Left side of a tracked robot's hull; 60 a year, outdoors. Positions are x/z in mm, rearward and up from the floor.

- Joins the belly (underside z 50, x −345 to 360; slope to −458/163; stern up to 360/164, then 338/186), bulkhead (front x −75), step plate (front x 160, up to z 187), deck (top 161, x −75 to 160) and rim (top 187, to x 336).
- Lower axles −330/61, −110/61, 110/61: M8, plus M6 at ±24, 42 higher.
- Drive axle 330/61: M8; M6 17 ahead, above, behind.
- Front axle: M8 at −450/180, −392/172, sliding 20.
- Motor 215/112: 30 pilot, four M5 on 64 circle, sliding 3 toward drive axle.
- M8: −253/97, 2/121, 254/100; −254, −232, −179, −157 at z 67.
- M6: 127/146, 143/146, −352/155, −352/181.
- M4: 200/154, 310/154, 178.5/104, 256.5/141, 280/34.5, 375/61, −244/165, −220/165.
- M3: 233/173, 293/173. Vent M25: 45/82.
- Backs a chain case, radius 43 about the drive axle.
- Wheel load 314 N, 50 outboard.

Nearly everything on this side bolts to one plate, so a single laser-cut profile keeps axles, motor and chain in line without a jig. I take 5 mm 5052-H32: it welds well, and it is thick enough to tap for most of the M4 screws and the vent.

A wheel load of 314 N at 50 mm puts 15.7 N m into the wall. The screws 42 mm above each of the three lower axles spread it over a tall patch.

The lower edge runs 4 mm below the belly. That gives the weld a ledge on the outside and leaves the inner corner free for screws.

Tensioning the track needs an extra bracket: a jack block on the two M6 holes at x −352, whose M8 screw pushes the front axle forward. The front axle's two holes are 20 mm slots, and the motor's pilot and screw holes are slotted by 3 mm toward the drive axle.

At the stern the plate grows a lobe that backs the whole chain case. It reaches down to 18 mm above the floor, and so also serves as a skid.

The part in build123d (millimetres):

```python
"""Left wall, drawn flat: x is the brief's x, y is the brief's z, and the thickness runs outward from the inner face at z = 0."""

import math
from build123d import *

AXLE_Z = 61
WHEEL_PITCH = 220
ROAD_AXLES = [((k - 1.5) * WHEEL_PITCH, AXLE_Z) for k in range(3)]
DRIVE_AXLE = (1.5 * WHEEL_PITCH, AXLE_Z)
IDLER_AXLE = (-450, 180)
MOTOR_AXLE, MOTOR_SLOT = (215, 112), 3
SPACERS = [(-253, 97), (2, 121), (254, 100)]
CARRIER_SCREWS = [(-24, 42), (24, 42)]
IDLER_TRAVEL = 20
IDLER_SCREWS = [(0, 0), (58, -8)]
JACK_AT = (-352, 168)
JACK_SCREWS = [(0, -13), (0, 13)]
GUARD_SCREWS = [(200, 154), (310, 154)]
CHAIN_CASE_WALL = 5
CHAIN_COVER_SCREWS, CHAIN_CASE_SCREW = [(178.5, 104), (256.5, 141), (280, 34.5)], (375, AXLE_Z)  # clear of the track
WALL_T = 5
DECK_T = 5
DECK_Z = 161
RIM_Z = 187
BULKHEAD_X = -75
STEP_X = 160
WALL_OUTLINE = [(-347, 46), (364, 46), (364, 165), (342, RIM_Z), (STEP_X, RIM_Z), (STEP_X, DECK_Z), (BULKHEAD_X, DECK_Z),
                (-460, 208), (-480, 196), (-480, 179)]
VENTS = {"left": (45, 82), "right": (-40, 138)}
VENT_D = 25
MEMBER_X = (-243, -168)
MEMBER_Z = 67
MEMBER_SCREWS = (-11, 11)
BEAM, BEAM_SCREWS = (30, 20), (-8, 8)
BEAM_AT = (135, DECK_Z - DECK_T - BEAM[1] / 2)
CAMERA_STAY_SCREWS = [(-244, 165), (-220, 165)]
FIRING_X = 263
SHELF_Z = 154
SHELF_SCREWS = [(x, 19) for x in (-30, 30)]
CLEAR = {3: 3.4, 4: 4.5, 5: 5.5, 6: 6.6, 8: 9}
Z = Vector(0, 0, 1)


def polar(r, angle, about=(0, 0)):
    return (about[0] + r * math.cos(math.radians(angle)), about[1] + r * math.sin(math.radians(angle)))


def bolt_circle(d, count, start=0):
    return [polar(d / 2, start + 360 * k / count) for k in range(count)]


def shifted(points, by):
    return [(x + by[0], y + by[1]) for x, y in points]


def heading(a, b):
    return math.degrees(math.atan2(b[1] - a[1], b[0] - a[0]))


MOTOR_SCREWS = bolt_circle(64, 4, 45)
AXLE_SCREWS = bolt_circle(34, 4)[:3]  # none below the belly, where the hull's seam runs


def holes(mouths, d, depth, way=Z, lead_in=0):
    """Holes from their mouths along way; a mouth given as (x, y) lies on z = 0."""
    planes = [Plane(Vector(mouth), z_dir=way) for mouth in mouths]
    add([Solid.make_cylinder(d / 2, depth, plane) for plane in planes], mode=Mode.SUBTRACT)
    if lead_in:
        add([Solid.make_cone(d / 2 + lead_in, d / 2, lead_in, plane) for plane in planes], mode=Mode.SUBTRACT)


def outline(points, radius=0):
    with BuildSketch() as sketch:
        area = sum(a[0] * b[1] - a[1] * b[0] for a, b in zip(points, [*points[1:], points[0]]))
        Polygon(*(points if area > 0 else points[::-1]), align=None)
        if radius:
            fillet(sketch.vertices(), radius)
    return sketch.sketch


def slots(middles, travel, width, angle=0):
    with BuildSketch() as sketch:
        with Locations(*middles):
            SlotCenterToCenter(travel, width, rotation=angle)
    return sketch.sketch


def wrapped(*discs):
    """The outline of a taut string round discs (centre, radius), listed anticlockwise."""
    pairs = list(zip(discs, discs[1:] + discs[:1]))
    outs = [heading(a, b) - math.degrees(math.acos((r - s) / math.dist(a, b))) for (a, r), (b, s) in pairs]
    with BuildSketch() as sketch:
        with BuildLine():
            for k, ((a, r), (b, s)) in enumerate(pairs):
                CenterArc(a, r, outs[k - 1], (outs[k] - outs[k - 1]) % 360)
                Line(polar(r, outs[k], a), polar(s, outs[k], b))
        make_face()
    return sketch.sketch


def chain_room(wall_t=0):
    """Round the chain wheel and the heads of the motor's screws."""
    return wrapped((DRIVE_AXLE, 38 + wall_t), *[(screw, 7 + wall_t) for screw in shifted(MOTOR_SCREWS[:3], MOTOR_AXLE)])


def chain_case_outline():
    with BuildSketch() as sketch:
        add(chain_room(CHAIN_CASE_WALL))
        with Locations(*CHAIN_COVER_SCREWS, CHAIN_CASE_SCREW):
            Circle(5.5)
    return sketch.sketch


def wall():
    """The idler's slots tension the track, the motor's slots the chain. The lobe at the stern backs the chain case as a skid."""
    extrude(outline(WALL_OUTLINE, 2.5), WALL_T)
    extrude(chain_case_outline(), WALL_T)
    holes([*ROAD_AXLES, DRIVE_AXLE, *SPACERS], CLEAR[8], WALL_T)
    holes([screw for axle in ROAD_AXLES for screw in shifted(CARRIER_SCREWS, axle)] + shifted(AXLE_SCREWS, DRIVE_AXLE), CLEAR[6], WALL_T)
    extrude(slots(shifted(IDLER_SCREWS, IDLER_AXLE), IDLER_TRAVEL, CLEAR[8]), WALL_T, mode=Mode.SUBTRACT)
    for points, d in (([MOTOR_AXLE], 30.5), (shifted(MOTOR_SCREWS, MOTOR_AXLE), CLEAR[5])):
        extrude(slots(points, MOTOR_SLOT, d, heading(MOTOR_AXLE, DRIVE_AXLE)), WALL_T, mode=Mode.SUBTRACT)
    holes([(x + dx, MEMBER_Z) for x in MEMBER_X for dx in MEMBER_SCREWS], CLEAR[8], WALL_T)
    holes([(BEAM_AT[0] + dx, BEAM_AT[1]) for dx in BEAM_SCREWS], CLEAR[6], WALL_T)
    holes(shifted(JACK_SCREWS, JACK_AT), CLEAR[6], WALL_T)
    holes(GUARD_SCREWS + CHAIN_COVER_SCREWS, 4, WALL_T)
    holes([CHAIN_CASE_SCREW], CLEAR[4], WALL_T)


with BuildPart() as part:
    wall()
    holes(CAMERA_STAY_SCREWS, 4, WALL_T)
    holes([VENTS["left"]], VENT_D, WALL_T)  # M25 x 1.5
    holes(shifted(SHELF_SCREWS, (FIRING_X, SHELF_Z)), CLEAR[3], WALL_T)

result = part.part
```
